- Carries the glass code disc and the turn-counting magnet of a servo motor's encoder on the end of the shaft.
- Stations start at the rear face of the encoder's base and run outward.
- Shaft end: 7.99 mm across, up to station 13.5, with a flat 3.5 mm from the axis between 1.1 and 7.1.
- Code disc: glass, 42 x 12 x 1 mm. Its inner face belongs at 8.2, but has to be set on assembly to within hundredths. Its tracks may run up to 0.3 mm out of true to its bore, and must run true to the shaft.
- Ring magnet: 15 x 10 x 3 mm, centred near 13.5.
- Circuit board with an 18 mm hole, from 11.0 to 12.6.
- A lamp holder comes within 12.7 mm of the axis, up to station 5.
- 4500 rpm, quick reversals, from 0 °C to about 105 °C.
- 20,000 a year.

Glass that must stay centred from cold to 105 °C picks the metal. Stainless 420 grows almost as glass does: over 20 mm and 80 K they differ by about 0.002 mm, where aluminium would differ by 0.02 mm. The hub is turned from bar, with bore and disc face cut in one chucking so that the glass runs square.

- **Bore 8 H7, no shoulder:** the hub slides on the shaft until the glass stands right, then two M3 set screws clamp it. One sits on the flat and so fixes the angle.
- **Neck 16 mm:** its 4 mm wall holds a full set screw.
- **Collar 20 mm, 1.5 thick:** gives the glass a 4 mm wide bonding face.
- **Boss 11.4 mm:** leaves 0.3 mm all round in the disc's bore, so the tracks, not the bore, can be centred before bonding.
- **End seat 9.94 mm, 3 long:** takes the magnet, which passes the board's hole with 1.5 mm to spare.

The part in CadQuery (millimetres):

```python
"""Disc hub. Slides on the shaft's stub to set the optical gap. The glass lies on the collar, clear of the boss, so that its tracks can be centred.

z = 0 is the neck's end, at station 1.5, and z runs outward, away from the motor's front. The ..._AT values count from the motor's mounting face, 151.5 mm ahead of station 0.
"""

import cadquery as cq

LEAD_IN = 0.5
FLANGE_T = 11.5
BODY_L = 83
HOUSING_AT = FLANGE_T + BODY_L
STUB_D = 8
BOND = 0.03
HOUSING_L = 42.5
HOUSING_BACK = HOUSING_AT + HOUSING_L
REAR_HUB_H = 12
BASE_AT = HOUSING_BACK + REAR_HUB_H
POST_H = 13.5
ENCODER_BOARD_AT = BASE_AT + POST_H
ARRAY_T = 0.9
GRATING_T = 0.5
OPTICAL_GAP = 0.4
CODE_DISC_BORE = 12
CODE_DISC_T = 1
CENTRING_ROOM = 0.3
CODE_DISC_AT = ENCODER_BOARD_AT - ARRAY_T - GRATING_T - OPTICAL_GAP - CODE_DISC_T
DISC_HUB_AT, DISC_HUB_L, DISC_HUB_D, DISC_COLLAR_D, DISC_COLLAR_T = 153, 13.5, 16, 20, 1.5
SET_SCREW_AT = 155.6
SET_SCREW_ANGLES = (90, 210)
TURN_MAGNET_BORE = 10
TURN_MAGNET_L = 3


def half_section(*corners):
    """A section to revolve about z, from (diameter, z) corners."""
    return cq.Workplane("XZ").polyline([(d / 2, z) for d, z in corners]).close()


def disc_hub_corners():
    """(diameter, z) of the outside from the clamping neck to the magnet's seat."""
    face, step, boss, seat, c = CODE_DISC_AT - DISC_HUB_AT, DISC_HUB_L - TURN_MAGNET_L, CODE_DISC_BORE - 2 * CENTRING_ROOM, TURN_MAGNET_BORE - 2 * BOND, 0.3
    return [(DISC_HUB_D, 0), (DISC_HUB_D, face - DISC_COLLAR_T), (DISC_COLLAR_D, face - DISC_COLLAR_T), (DISC_COLLAR_D, face), (boss, face), (boss, step),
            (seat, step), (seat, DISC_HUB_L - c), (seat - 2 * c, DISC_HUB_L)]


result = half_section(
    (STUB_D, LEAD_IN), (STUB_D + 2 * LEAD_IN, 0), *disc_hub_corners(), (STUB_D, DISC_HUB_L)
).revolve(360, (0, 0, 0), (0, 1, 0))

set_screw_hole = cq.Workplane("XZ", origin=(0, 0, SET_SCREW_AT - DISC_HUB_AT)).circle(1.5).extrude(-DISC_HUB_D)
for angle in SET_SCREW_ANGLES:
    result = result.cut(set_screw_hole.rotate((0, 0, 0), (0, 0, 1), angle - 90))
```
